- Links a push button with the lock of a breaker's racking screw. Stroke 5 mm rearward, about 10 N; 3,000 a year.
- Datum: rear face of the front bulkhead. Positions at rest, in mm, rearward positive.
- Button: bore 6.00, to be gripped from −33 to −25. A return spring behind it pushes it forward.
- Bulkheads: holes 6.2, from −5 to 0 and from 121.4 to 126.4.
- Lock plate: 3 thick, bore 6.00, fixed on the rod from 9.1 to 12.1. It is fitted from the rear and cannot turn.
- Guide block: bore 6.1, from 109.4 to 121.4.
- A 5 mm ball rests on the rod at 115.4. With the button pressed it must sink 0.77 into the rod, and then hold it.
- The front bulkhead ends the return stroke, the guide block the pressing stroke.
- Greased.

The rod must grip two pieces and slide through three others, so it has two diameters only 0.09 mm apart. Bright bar of free-cutting steel is chamfered and grooved on the lathe; centreless grinding then gives both fits.

- **Front, 6.03 mm.** Button and lock plate are pressed on here. This part ends at the plate's rear face, so the plate slides freely over the rest and is forced on only over its own 3 mm.
- **Rear, 5.94 mm.** It runs in the guide block with 0.16 mm of play, and ends 1 mm behind the rear bulkhead.
- **Clip grooves.** Two grooves of 5 mm take standard clips. One clip meets the front bulkhead at rest, the other the guide block after 5 mm. No shoulders are needed, so thin bar will do.
- **Ball groove.** It lies 5 mm in front of the ball and is 4.4 mm in diameter, which lets the ball sink 0.77 mm. At that depth the ball is 3.6 mm wide, so a groove of 3.8 mm holds the rod with little play.

The model, in FreeCAD:

```python
"""Release rod. z runs rearward; the datum, the front bulkhead's rear face, is at z = 11."""

import math
import FreeCAD as App
import Part
from FreeCAD import Vector


def heading(way):
    return math.degrees(math.atan2(way.y, way.x))


RUN = 0.06  # off the shaft of a running fit
TIGHT = 0.03  # onto the shaft of a press fit
E_CLIP = {5: (11, 0.7), 6: (12, 0.7), 8: (16, 1), 9: (18.5, 1.1)}  # DIN 6799 by groove: outside, thickness
RACK_TRAVEL = 55
CROSS_AT = Vector(165, 139, 0)
CAM_PIN_AT = Vector(162, 103, 0)
CAM_IN = heading(CAM_PIN_AT - CROSS_AT)
CAM_REACH = CAM_PIN_AT - Vector(RACK_TRAVEL, 0, 0) - CROSS_AT
CROSS_SWING = CAM_IN - heading(CAM_REACH)
RELEASE_Z = 63.5
NUT_DROP = 35
NUT_L = 20
NUT_TRAVEL = 2 * NUT_DROP * math.tan(math.radians(CROSS_SWING / 2))
NUT_AT = CROSS_AT + Vector(NUT_TRAVEL / 2, -NUT_DROP, 0)
BULKHEAD_T = 5
BULKHEAD_Y = (6, NUT_AT.x - NUT_TRAVEL - NUT_L / 2 - BULKHEAD_T)
COLLAR_L = 12
COLLAR_Y = BULKHEAD_Y[0] + BULKHEAD_T + 0.1
RELEASE_TRAVEL = 5
RELEASE_NECK, RELEASE_D, RELEASE_SEAT = -14, 6, 8
BALL_D = 5
DETENT_FLOOR = 4.4
RELEASE_GROOVE = 3.8
DETENT_T = 12
BALL_AT = Vector(BULKHEAD_Y[1] - DETENT_T / 2, RELEASE_Z + (RELEASE_D - RUN + BALL_D) / 2, 0)
RELEASE_CLIPS = (BULKHEAD_Y[0] + BULKHEAD_T, BULKHEAD_Y[1] - DETENT_T - RELEASE_TRAVEL - E_CLIP[5][1])


def ring(outside, inside, a, b):
    """A ring around z from a to b."""
    at = Vector(0, 0, a)
    return Part.makeCylinder(outside / 2, b - a, at).cut(Part.makeCylinder(inside / 2, b - a, at))


def turned(start, *steps, edge=0.3):
    """A shaft along z from start: (diameter, to z) for each step, both ends chamfered."""
    cylinders, z = [], start
    for d, end in steps:
        cylinders.append(Part.makeCylinder(d / 2, end - z, Vector(0, 0, z)))
        z = end
    shaft = cylinders[0].multiFuse(cylinders[1:]).removeSplitter()
    ends = [e for e in shaft.Edges if min(abs(e.CenterOfMass.z - start), abs(e.CenterOfMass.z - z)) < 1e-4]
    return shaft.makeChamfer(edge, ends)


def clip_groove(groove, z):
    outside, t = E_CLIP[groove]
    return ring(outside, groove, z - 0.025, z + t + 0.025)


def detent_groove(z, width):
    return ring(2 * RELEASE_D, DETENT_FLOOR, z - width / 2, z + width / 2)


part = turned(RELEASE_NECK - RELEASE_SEAT, (RELEASE_D + TIGHT, COLLAR_Y + COLLAR_L), (RELEASE_D - RUN, BULKHEAD_Y[1] + BULKHEAD_T + 1), edge=0.6)
for y in RELEASE_CLIPS:
    part = part.cut(clip_groove(5, y))
part = part.cut(detent_groove(BALL_AT.x - RELEASE_TRAVEL, RELEASE_GROOVE))

result = part
Part.show(result)
```
